The air cylinder that shuts a welding gun's jaw needs a tube for three pistons and two fixed partitions. From its front end, an 80 mm piston works between 54 and 242 mm, a 77 mm one between 282 and 470 mm, and another of 80 mm between 510 and 620 mm. The partitions are centred on ports at 262 and 496 mm, and each is held by two countersunk M8 screws. Further ports lie at 30 and 470 mm. All four take 1/4 NPT fittings: the one at 262 mm screws into its partition through the wall, and the one at 470 mm into a steel boss, 22 mm wide and 13 mm high, that is welded on. The front head screws in by M84 x 1.5 behind an 85 mm register; a rear closure seats 13 mm inside the back end, behind an 85 mm circlip. Air is at 5.2 bar, and the head's thread carries 4.8 kN. Sixty cylinders are built a year.

Pressure hardly matters: 0.52 x 80 / (2 x 7.5) = 2.8 MPa. The wall is there for the screws and threads, since an M8 countersink alone takes 4.6 mm. I use S355 tube of 95 mm, 658 mm long.

The bore is stepped for the seals' sake. It is 80 mm at both ends and 77 mm in the middle, bored from each side, and the cones between are the partitions' seats. The 77 mm piston goes in through the wider bore without touching the port there. At the front a mouth of 82.4 mm keeps the rings off the breather's hole.

The port at 470 mm lies in the middle bore, where it breaks through at only 7 mm. Its boss is welded on before the honing, since the heat draws the bore. The front has the register and thread, the back a seat and the circlip's groove. Honing gives the seals a smooth wall, and oil in the air keeps it from rusting.

CAD program (build123d, mm):

```python
"""Barrel. Its axis is z, which points to the front: the front end lies at z = -32, the back end at z = -690."""

from math import cos, radians, sin, tan
from typing import NamedTuple
from build123d import *

LEAD = 0.5
DRILL_POINT = 118
M84_FINE = (84, 1.5)
G_1_8 = (9.7, 0.907)
NPT_1_8, NPT_1_4 = (10, 0.941), (13.3, 1.411)  # 1/8-27 and 1/4-18: straight NPSF ports, which take NPT fittings
PIPE_TAP_DRILLS = {NPT_1_8: 8.8, NPT_1_4: 11.5, G_1_8: 8.8}
CLEAR_M8 = 9
CLEAR_NPT = 14.5
SINK_M8 = 18.1
BARREL_D, BARREL_L, BARREL_FRONT = 95, 658, -32
PORT_ANGLE = 30
WELD_PORT = -502
RETURN_PORT = -294
VENT_PORT = -62
PORT_BOSS_H = 13
BORE, MIDDLE_BORE, BORE_MOUTH, MOUTH_END = 80, 77, 82.4, -72  # the steps seat the partitions, and no ring touches the bore where it passes a hole
STEP_AT, STEP_ANGLE, MOUTH_ANGLE = 8, 30, 15  # each step begins that far from its partition's port
STROKE_BACK = 117
STROKE_ON = 56
END_GAP = 1
PISTON_L = 15
PARTITION_SPIGOT = 19
REAR_VENT_ANGLE = 300
WELD_ROOM = 7
REGISTER_D = 85
REGISTER_L = 6
BARREL_THREAD_L = 14
RELIEF_L = 3
CLOSURE_SEAT = 13
CLIP_LAND = 5.5
BORE_CLIP = (88.5, 72, 3)  # DIN 472 85: groove, inside, thickness
FITTING_BORE = 7
FITTING_GRIP = 10


def polar(r, angle):
    return r * cos(radians(angle)), r * sin(radians(angle))


DOWN = (0, 0, -1)
BARREL_REAR = BARREL_FRONT - BARREL_L
MIDDLE_PISTON = RETURN_PORT - PARTITION_SPIGOT - END_GAP - STROKE_ON  # front face of the 77 mm piston, partway along its stroke
REAR_PARTITION = MIDDLE_PISTON - PISTON_L - STROKE_BACK - WELD_ROOM - PARTITION_SPIGOT


def outline(corners, plane=Plane.XY):
    """A sketch through corners (x, y), or (x, y, radius) where they are rounded."""
    with BuildSketch(plane) as sketch:
        Polygon(*[c[:2] for c in corners], align=None)
        for x, y, r in (c for c in corners if len(c) == 3):
            fillet(sketch.vertices().sort_by_distance((x, y, 0))[0], r)
    return sketch.sketch


def half_section(corners, plane=Plane.XY):
    """The sketch of a turned shape about the plane's z: corners (diameter, z), or (diameter, z, chamfer)."""
    points = []
    for before, corner, after in zip(corners[-1:] + corners, corners, corners[1:] + corners[:1]):
        here = Vector(corner[0] / 2, corner[1])
        if len(corner) == 3:
            points += [here + (Vector(c[0] / 2, c[1]) - here).normalized() * corner[2] for c in (before, after)]
        else:
            points.append(here)
    return outline([(p.X, p.Y) for p in points], Plane(plane.origin, plane.x_dir, -plane.y_dir))


def turn(corners, plane=Plane.XY, mode=Mode.ADD):
    revolve(half_section(corners, plane), Axis(plane.origin, plane.z_dir), mode=mode)


def groove(d0, d1, z, width):
    turn([(d0, z - width / 2), (d1, z - width / 2), (d1, z + width / 2), (d0, z + width / 2)], mode=Mode.SUBTRACT)


def point_of(d):
    return d / 2 / tan(radians(DRILL_POINT / 2))


def tap_drill(thread):
    return PIPE_TAP_DRILLS.get(thread, round((thread[0] - thread[1]) * 20) / 20)


class Bore(NamedTuple):
    """A drilled hole, which may be tapped, reamed or countersunk."""

    at: tuple
    along: tuple
    d: float
    depth: float
    thread: tuple = None
    tap_depth: float = 0
    reamed: bool = False
    sink: float = 0


def tapped(at, along, thread, tap_depth, depth=None):
    return Bore(at, along, tap_drill(thread), depth or tap_depth + 3 * thread[1], thread, tap_depth, sink=thread[0] + 2 * LEAD)


def bore_room(b):
    mouth = b.thread[0] if b.thread else b.d
    wall = [(b.sink, 0), (mouth, (b.sink - mouth) / 2)] if b.sink else [(mouth, 0)]
    if b.thread:
        wall += [(mouth, b.tap_depth), (b.d, b.tap_depth)]
    with BuildPart() as room:
        turn([(0, -1), (wall[0][0], -1), *wall, (b.d, b.depth), (0, b.depth + point_of(b.d))])
    return room.part.moved(Location(Plane(b.at, z_dir=b.along)) * Rot(0, 0, 45))


def drill(*bores):
    add([bore_room(b) for b in bores], mode=Mode.SUBTRACT)


def radial(angle, r, z):
    """The mouth and the direction of a hole that points at the z axis."""
    return (*polar(r, angle), z), (*polar(-1, angle), 0)


def partition_screws(port_angle):
    return [port_angle + 90, port_angle + 270]


def step_at(d):
    """How far from a partition's port the cone between the two bores has that diameter."""
    return STEP_AT + (BORE - d) / 2 / tan(radians(STEP_ANGLE))


BOSS_BORE = tapped((0, 0, PORT_BOSS_H), DOWN, NPT_1_4, FITTING_GRIP + 2, PORT_BOSS_H + 3)
BARREL_BORES = [
    Bore(*radial(PORT_ANGLE, BARREL_D / 2, WELD_PORT), FITTING_BORE, 12),
    Bore(*radial(PORT_ANGLE, BARREL_D / 2, WELD_PORT), BOSS_BORE.d, BOSS_BORE.depth - PORT_BOSS_H),
    tapped(*radial(PORT_ANGLE, BARREL_D / 2, VENT_PORT), NPT_1_4, 12, 16),
    tapped(*radial(REAR_VENT_ANGLE, BARREL_D / 2, REAR_PARTITION), NPT_1_4, 12, 16),
    Bore(*radial(PORT_ANGLE, BARREL_D / 2, RETURN_PORT), CLEAR_NPT, 12),
    *[Bore(*radial(a, BARREL_D / 2, z), CLEAR_M8, 12, sink=SINK_M8) for z, port in ((RETURN_PORT, PORT_ANGLE), (REAR_PARTITION, REAR_VENT_ANGLE)) for a in partition_screws(port)],
]
THREAD_END = BARREL_FRONT - REGISTER_L - BARREL_THREAD_L
CLIP_GROOVE = BORE_CLIP[2] + 0.15
MOUTH_LEAD = (BORE_MOUTH - BORE) / 2 / tan(radians(MOUTH_ANGLE))

thread_d, seat = M84_FINE[0], BARREL_REAR + CLOSURE_SEAT
with BuildPart() as part:
    turn([
        (BARREL_D, BARREL_REAR, 3 * LEAD), (BARREL_D, BARREL_FRONT, LEAD), (REGISTER_D, BARREL_FRONT, LEAD), (REGISTER_D, BARREL_FRONT - REGISTER_L),
        (thread_d, BARREL_FRONT - REGISTER_L - LEAD), (thread_d, THREAD_END), (REGISTER_D, THREAD_END), (REGISTER_D, THREAD_END - RELIEF_L), (BORE_MOUTH, THREAD_END - RELIEF_L),
        (BORE_MOUTH, MOUTH_END), (BORE, MOUTH_END - MOUTH_LEAD),
        *[(d, RETURN_PORT - step_at(d)) for d in (BORE, MIDDLE_BORE)], *[(d, REAR_PARTITION + step_at(d)) for d in (MIDDLE_BORE, BORE)],
        (BORE, seat + MOUTH_LEAD), (BORE_MOUTH, seat), (REGISTER_D, seat), (REGISTER_D, BARREL_REAR, LEAD),
    ])
    groove(BORE, BORE_CLIP[0], BARREL_REAR + CLIP_LAND + CLIP_GROOVE / 2, CLIP_GROOVE)
    drill(*BARREL_BORES)

result = part.part
```
